- Seats the aileron servo in the underside of a drone's starboard wing.
- Datum: the servo's output axis, at the plane of its arm. The axis lies 7 mm above the wing's outer underside; the skin is 1 mm thick.
- Servo case, 30 × 10 × 32 mm: 7 ahead to 23 behind the axis, 3 to 35 outboard, 5 above and below.
- The servo is fixed to a flat 1.5 mm cover: 11 ahead to 28 behind, 8 inboard to 44 outboard, its inner face 5 below the axis.
- Opening in the skin: 0.6 mm larger than the cover on every side.
- Cover screws, 2.2 × 6.5 self-tapping: 6 ahead and 23 behind at 39.5 outboard; 20 behind at 3 inboard.
- Free space ends 35 mm behind the axis and 30 mm inboard.
- Pushrod pull: 62 N at stall.
- 100 a year; −10 to 40 °C.

The cover carries the servo, so the frame only has to give that cover a firm seat and pass the 62 N into the skin.

It is a ring, 49 × 62 mm, bonded inside the lower skin. Its lower face follows the wing's curve with 0.2 mm for glue. Sintered PA12 forms that curve and the bosses in one piece.

The cover rests on a ledge 2.4 mm thick, with 0.4 mm clearance round its edge. The ledge alone is too thin for the screws, which reach 5 mm past the cover. Three 6 mm bosses carry the 1.7 mm pilot holes deeper, so that the whole thread bites.

The case has 0.3 mm clearance at its sides, and a separate space lets the arm swing. Beyond the skin's opening, about 4.4 mm of ring remains for the bond.

The model, in CadQuery:

```python
"""Starboard servo frame, in the wing's axes: x to port from the drone's middle, y aft from the leading edge at the root, z up from the chord line.
The servo's output axis meets the plane of its arm at (-990, 130.5, -4.5). The frame is drawn for the port wing, then mirrored."""

import math
import cadquery as cq

GLUE = 0.2
SEAM = 0.4  # gap round a cover
PILOT = 1.7
KINK_X = 700
TIP_X = 1380
PLAN = ((KINK_X, 0, 280), (TIP_X, 25, 190))
THICKNESS, CAMBER, SKIN = 0.136, 0.015, 1.0
SHORT_RIB = 1100
AILERON = (962, 1287)
AILERON_HINGE = (182, 2.6)
AILERON_HORN_X = 990
LINK_LENGTH = 52
SERVO = (-7, 23, -5, 5, -35, -3)  # the case about its output
COVER = (-11, 28, -44, 8)
COVER_SCREWS = ((-6, -39.5), (23, -39.5), (20, 3))


def block(x0, x1, y0, y1, z0, z1):
    return cq.Workplane(origin=(x0, y0, z0)).box(x1 - x0, y1 - y0, z1 - z0, centered=False)


def screw_rods(d, y0, y1):
    """A cylinder along y, from y0 to y1, at each of the cover's screws."""
    return cq.Workplane("XZ", origin=(0, y0, 0)).pushPoints(COVER_SCREWS).circle(d / 2).extrude(y0 - y1)


def place(body, plane):
    return cq.Workplane(obj=body.val().moved(plane.location))


def foil_point(chord, thickness, camber, edge, s, face):
    """The point at the fraction s of the chord on the upper (1) or lower (-1) face of a NACA four-digit section with a blunt edge."""
    half = 5 * thickness * (0.2969 * math.sqrt(s) - 0.126 * s - 0.3516 * s**2 + 0.2843 * s**3 - 0.1036 * s**4)
    return cq.Vector(0, s * chord, chord * 4 * camber * s * (1 - s) + face * (chord * half + edge * s))


def foil_points(x, lead, chord, thickness, camber, edge, wall=0, end=1, count=14):
    """From the upper trailing edge round the nose to the lower one, wall inside the face, cut off at the fraction end."""
    def at(k):
        return foil_point(chord, thickness, camber, edge, end * (1 - math.cos(k / count * math.pi / 2)), 1 if k < 0 else -1)

    ways = [(at(k + 0.01) - at(k - 0.01)).normalized() for k in range(-count, count + 1)]
    return [cq.Vector(x, lead - wall * way.z, wall * way.y) + at(k) for k, way in zip(range(-count, count + 1), ways)]


def foil(points):
    return cq.Wire.assembleEdges([
        cq.Edge.makeSpline(points, parameters=list(range(len(points)))),
        cq.Edge.makeLine(points[-1], points[0]),
    ])


def between(a, b, at):
    """The row between the rows a and b whose first size is at."""
    return [u + (v - u) * (at - a[0]) / (b[0] - a[0]) for u, v in zip(a, b)]


def wing_plan(x):
    return between(*PLAN, max(x, KINK_X))[1:]


def wing_points(x, wall, end):
    lead, chord = wing_plan(x)
    return foil_points(x, lead, chord, THICKNESS, CAMBER, SKIN + 0.2, wall, (end - lead) / chord)


def wing_face(x, y, face):
    """The height of the wing's upper or lower face."""
    lead, chord = wing_plan(x)
    return foil_point(chord, THICKNESS, CAMBER, SKIN + 0.2, (y - lead) / chord, face).z


def lower_slope(x, y, length):
    """The slope of the wing's underside along y, over the length about (x, y)."""
    return (wing_face(x, y + length / 2, -1) - wing_face(x, y - length / 2, -1)) / length


AILERON_RISE = AILERON_HINGE[1] - wing_face(AILERON_HORN_X, AILERON_HINGE[0] - LINK_LENGTH, -1) - SERVO[3] - 2
AILERON_HORN = cq.Plane((AILERON_HORN_X, *AILERON_HINGE), (0, math.sqrt(LINK_LENGTH**2 - AILERON_RISE**2), AILERON_RISE), (-1, 0, 0))
AILERON_SERVO = cq.Plane(
    AILERON_HORN.origin - AILERON_HORN.xDir * LINK_LENGTH,
    (0, 1, lower_slope(AILERON_HORN_X, AILERON_HINGE[0] - 44, 40)),
    (-1, 0, 0),
)


def servo_pocket():
    """The seat of a servo's cover, the room for case and arm, the screws' pilot holes and the lead's way."""
    lead_way = cq.Workplane(origin=(9, -1, COVER[2] - 12)).circle(2.5).extrude(COVER[3] + 6 - (COVER[2] - 12))
    return (
        block(COVER[0] - SEAM, COVER[1] + SEAM, SERVO[3], 14, COVER[2] - SEAM, COVER[3] + SEAM)
        .union(block(SERVO[0] - 0.3, SERVO[1] + 0.3, SERVO[2] - 0.2, 8, SERVO[4] - 0.3, SERVO[5] + 0.3))
        .union(block(SERVO[0] - 0.3, 9, SERVO[2] + 0.4, 8, SERVO[5], 2.5))
        .union(screw_rods(PILOT, -1.5, 8))
        .union(lead_way)
    )


def make_servo_frame():
    """Bonded inside the lower skin, round the aileron's servo"""
    frame = block(COVER[0] - 5, COVER[1] + 5, 2.6, 9, COVER[2] - 5, COVER[3] + 5).union(screw_rods(6, -1, 4))
    inside = cq.Solid.makeLoft([foil(wing_points(x, SKIN + GLUE, 200)) for x in (AILERON[0], SHORT_RIB)], True)
    return (
        place(frame, AILERON_SERVO)
        .intersect(cq.Workplane(obj=inside))
        .cut(place(servo_pocket(), AILERON_SERVO))
    )


result = make_servo_frame().mirror("YZ")
```
